Design a sensing strip that tells a soft crawling robot how far its body is stretched and whether something touches it.

The body is a 22 mm round tube. Measured from the strip's front end, the first 2 mm lie on a firm front plug, the next 55 mm cross the soft body, and the rest lies on a firm collar 14 mm long. The soft part lengthens by 15 mm at each step and is driven by only 6.5 N, through about 115 mm² of soft silicone. The strip must hardly add to that.

Sensing is by a conductive ink of 10 S/cm that stretches. The readout wants about 800 ohm at rest. Two bare leads of 0.2 mm arrive at the front end, and each needs 2 mm of ink round it.

A flat battery rests on the crest of the back, so the strip lies to one side of it and stays thin. 50 a year.

The strip must stretch almost for free, so it is silicone film of Shore 00-30, 0.5 mm thick and spanning 45 degrees of the body. With the coat over its ink, its section is about 5.3 mm², under 5 % of the body's, and softer besides. At 62 mm long it has 2 mm to bond on the front plug and 5 mm on the collar.

Both leads arrive at the front, so the ink runs in a hairpin: two legs 20 degrees apart, from 1 mm to 53 mm, joined at the rear. The bend ends 4 mm short of the collar. The channel is 0.45 mm wide and 0.3 mm deep, which takes a 0.2 mm lead and leaves a 0.2 mm floor. Of about 108 mm of ink, each bare lead bridges the 2 mm it lies in, so 104 mm count: 0.104 / (1000 × 0.135e-6) = 770 ohm, near enough to 800.

A laser engraves the channel and cuts the outline without any tool. The strip is then set on a form of the body's radius.

The ink fills the channel to the outer face. Left bare, it would be shorted by metal that touches both legs, and the reading would fall when it should rise. So once the leads are bedded, the strip gets a coat of the same silicone, 0.1 mm thick, over its whole outer face. On the first 2 mm, where the bare leads climb out of the ink and run over the face, the coat is 0.3 mm thick to cover them too. The strip lies on the firm plug there, so that costs no stretch.

CAD program (OpenSCAD, mm):

```openscad
// Skin. Silicone film of Shore 00-30, with a channel for the ink.

$fn = 360;
eps = 0.1;

BODY_D = 22;
SKIN_T = 0.5;
SKIN_ARC = 45;
SKIN_X0 = 18;
SKIN_X1 = 80;
// the hairpin channel for the conductive ink: degrees between its legs
TRACK_ARC = 20;
TRACK_END = 9;
TRACK_W = 0.45;
TRACK_DEEP = 0.3;
TRACK_START = 1;

length = SKIN_X1 - SKIN_X0;
outer = BODY_D / 2 + SKIN_T;

// A curved plate about the x axis, its angles counted from +z towards -y.
module shell(x0, x1, r0, r1, start, arc) {
    rotate([180, -90, 0])
        rotate([0, 0, start])
            rotate_extrude(angle = arc)
                translate([r0, x0])
                    square([r1 - r0, x1 - x0]);
}

// The skin's track, from its outer face down.
module hairpin(deep) {
    middle = (BODY_D + SKIN_T) / 2;
    first = (SKIN_ARC - TRACK_ARC) / 2;
    wide = TRACK_W / middle * 180 / PI;
    end = length - TRACK_END;

    difference() {
        shell(TRACK_START, end, outer - deep, outer + eps,
              first - wide / 2, TRACK_ARC + wide);
        // the island between the legs
        shell(TRACK_START - eps, end - TRACK_W, outer - deep - eps, outer + 2 * eps,
              first + wide / 2, TRACK_ARC - wide);
    }
}

difference() {
    shell(0, length, BODY_D / 2, outer, 0, SKIN_ARC);
    hairpin(TRACK_DEEP);  // open for the ink, which then gets a coat of the same silicone, 0.1 thick
}
```
